Two small motors tilt a camera pod through one gear, pulling against each other so that no play remains. Design that gear. Datum: its seat on the hub, with height toward the motors.

- Pinions: steel, 18 teeth, module 1.25, 20 degrees, at 71.25 mm from the axis, from 1 mm under the seat to 11 above. Each gives up to 11.7 N m.
- Hub: 108 mm across, bore 90.03 mm, with six M4 threads 8 mm deep on a 99 mm circle. In that bore a bearing's outer ring lies 2 mm below the seat, under a shim of nominally 0.5 mm, and the gear must clamp it. The shim is lapped at assembly to 0.03 mm more than the gap left for it.
- Encoder ring: bore 90.04 mm, 116 mm across, 1.2 mm thick; it lies flat on the gear and must run true.
- The motors' floor is 12 mm above the seat.
- On assembly the gear passes a 124 mm bore.
- It swings 185 degrees, at 100 degrees/s.
- 30 a year.

The centre distance fixes 96 teeth. Their tips measure 122.5 mm and just pass the 124 mm bore.

At peak, a pinion pushes with 11.7 / 0.01125 = 1,040 N. On a 10 mm face the tooth root sees about 1,040 / (10 x 1.25 x 0.44) = 190 MPa, which 7075 bears at a third of steel's weight. The flanks are hard anodised against wear by the steel pinions. The pinions overlap the face by 1 mm at each end.

The blank is turned from tube and hobbed on its own spigot, so teeth and centring agree. That spigot, 89.98 mm across and 1.5 mm long, centres the gear in the hub and presses the shim on the bearing. On top, a lip 1 mm high centres the encoder ring. Six M4 screws sit in 4.2 mm counterbores, so their heads stay below the ring.

The part in CadQuery (millimetres):

```python
"""Tilt gear. Heights count from the underside of the motors' floor; the seat on the hub is at z = -12."""

import math
import cadquery as cq

CLEAR = {3: 3.4, 4: 4.5, 5: 5.5, 8: 9}
MODULE, BACKLASH = 1.25, 0.06
GEAR_TOP, GEAR_BOTTOM, BEARING_TOP, LAND = -2, -12, -14, 2.5
RING_SHIM = 0.5
HUB_WALL = 9


class JointSize:
    def __init__(self, outer, teeth):
        self.outer = outer  # the bearings' outside
        self.teeth = teeth

    @property
    def gear_bolts(self):
        return (self.outer + HUB_WALL) / 2


TILT = JointSize(90, 96)


def polar(radius, angle):
    return radius * math.cos(math.radians(angle)), radius * math.sin(math.radians(angle))


def corners(points):
    """The outline through points (r, z) or (r, z, chamfer)."""
    out = []
    for k, (r, z, *chamfer_size) in enumerate(points):
        for other in (points[k - 1], points[(k + 1) % len(points)]) if chamfer_size else ():
            part = chamfer_size[0] / math.dist((r, z), other[:2])
            out.append((r + (other[0] - r) * part, z + (other[1] - z) * part))
        out += [] if chamfer_size else [(r, z)]
    return out


def toothed(teeth):
    """The outline of an involute spur gear with a tooth on +X."""
    pitch = MODULE * teeth / 2
    base, tip, root = pitch * math.cos(math.radians(20)), pitch + MODULE, pitch - 1.25 * MODULE
    involute = lambda r: math.degrees(math.tan(a := math.acos(min(base / r, 1))) - a)
    half = lambda r: 90 / teeth - math.degrees(BACKLASH / 2 / pitch) + involute(pitch) - involute(r)
    flank = (root, pitch, tip)
    outline = cq.Workplane("XY", origin=(0, 0, GEAR_BOTTOM)).moveTo(*polar(root, -half(root)))
    for middle in (k * 360 / teeth for k in range(teeth)):
        rising, falling = ([polar(r, middle + side * half(r)) for r in flank] for side in (-1, 1))
        outline = (
            outline.threePointArc(rising[1], rising[2])
            .lineTo(*falling[2])
            .threePointArc(falling[1], falling[0])
            .lineTo(*polar(root, middle + 360 / teeth - half(root)))
        )
    return outline.close()


def gear_profile(j):
    """The spigot centres the gear and clamps the outer rings through their shim; the lip on top centres the encoder ring."""
    r, end = j.outer / 2, BEARING_TOP + RING_SHIM
    return [
        (r, GEAR_TOP),
        (r, GEAR_TOP + 1, 0.3),
        (r - LAND, GEAR_TOP + 1, 0.3),
        (r - LAND, end, 0.3),
        (r - 0.01, end, 0.3),
        (r - 0.01, GEAR_BOTTOM),
        (j.gear_bolts, GEAR_BOTTOM),
        (j.gear_bolts, GEAR_TOP),
    ]


j = TILT

rim = toothed(j.teeth).moveTo(0, 0).circle(j.outer / 2 + 1).extrude(GEAR_TOP - GEAR_BOTTOM)
spigot = cq.Workplane("XZ").polyline(corners(gear_profile(j))).close().revolve(360, (0, 0, 0), (0, 1, 0))

result = (
    rim.union(spigot)
    .copyWorkplane(cq.Workplane("XY", origin=(0, 0, GEAR_TOP)))
    .polarArray(j.gear_bolts, 30, 360, 6)
    .cboreHole(CLEAR[4], 7.5, 4.2)
)
```
